Inside a drill feed's hollow beam, a cylinder moves a saddle with two rope sheaves. Two like plates, 34 mm apart, make up the saddle. Positions count rearward from the cylinder's rod pin.

- Pins of 35 mm: the rod's eye at 0, and sheaves of 130 mm diameter at 150 and 300.
- The cylinder pushes with 58 kN and pulls with 28; each plate takes half.
- Drawn in, the barrel's end face, 82 mm across, is 60 mm ahead of the rod pin.
- The rod is 50 mm thick up to 50 mm ahead of its pin; only its eye goes between the plates.
- The beam's room reaches 72 mm above the line of pins.
- Plastic guide shoes sit on the outer faces. Their M8 × 16 screws, heads sunk so that 10 mm enter the plate, are at 50, 100, 200 and 250, 16 mm below the pins.
- 160 plates a year.

Each plate is a link under 29 kN, so a flat strip of 12 mm S355 does the work, laser-cut, with its three pin holes reamed to 35 mm. Pin pressure is 29,000 / (35 × 12) = 69 MPa.

Thickness follows from the shoes' screws: 10 mm of each enters the plate, and 12 mm holds that without the tip standing out near the sheaves.

The strip is 110 mm high round the sheave pins, within the 72 mm above them. At the rod pin it narrows to a radius of 45 mm, which keeps it 5 mm short of the rod's thick part, and 15 mm short of the cylinder's end face when the rod is in. The net section there is still 55 × 12 mm, and the 14 kN return pull makes only 21 MPa in it.

Four M8 threads take the shoes. The same plate serves both sides.

The model, in build123d:

```python
"""Saddle plate."""

import math
from build123d import *

CUT = Mode.SUBTRACT
SADDLE_SHEAVE = 120
ROPE_Z = -44
SADDLE_Z = ROPE_Z + SADDLE_SHEAVE / 2
SADDLE_PINS = (0, -150, -300)
SADDLE_T = 12
SHOE_X = (-75, -225)
SHOE_SCREWS = (-25, 25)


def belt(*rounds):
    """The face inside a belt laid anticlockwise round points (x, y) and circles (x, y, r)."""
    rounds = [(Vector(c[0], c[1]), c[2] if len(c) > 2 else 0) for c in rounds]
    runs = []
    for (a, ra), (b, rb) in zip(rounds, rounds[1:] + rounds[:1]):
        out = math.atan2((b - a).Y, (b - a).X) - math.acos((ra - rb) / (b - a).length)
        normal = Vector(math.cos(out), math.sin(out))
        runs.append((a + normal * ra, b + normal * rb))
    edges = []
    for (start, end), (onward, _) in zip(runs, runs[1:] + runs[:1]):
        edges.append(Edge.make_line(start, end))
        if (onward - end).length > 1e-6:
            edges.append(Edge.make_tangent_arc(end, end - start, onward))
    return Face(Wire(edges))


def circles(d, points, mode=CUT):
    """Holes in the sketch in hand."""
    with Locations(*points):
        Circle(d / 2, mode=mode)


def grid(xs, ys):
    return [(x, y) for x in xs for y in ys]


with BuildPart() as p:
    with BuildSketch(Plane.XZ):
        add(belt((SADDLE_PINS[0], 0, 45), (SADDLE_PINS[1], 0, 55), (SADDLE_PINS[2], 0, 55), (SADDLE_PINS[1], 0, 55)))
        circles(35, [(x, 0) for x in SADDLE_PINS])
        circles(8, [(x + dx, -SADDLE_Z) for x, dx in grid(SHOE_X, SHOE_SCREWS)])
    extrude(amount=SADDLE_T / 2, both=True)

result = p.part
```
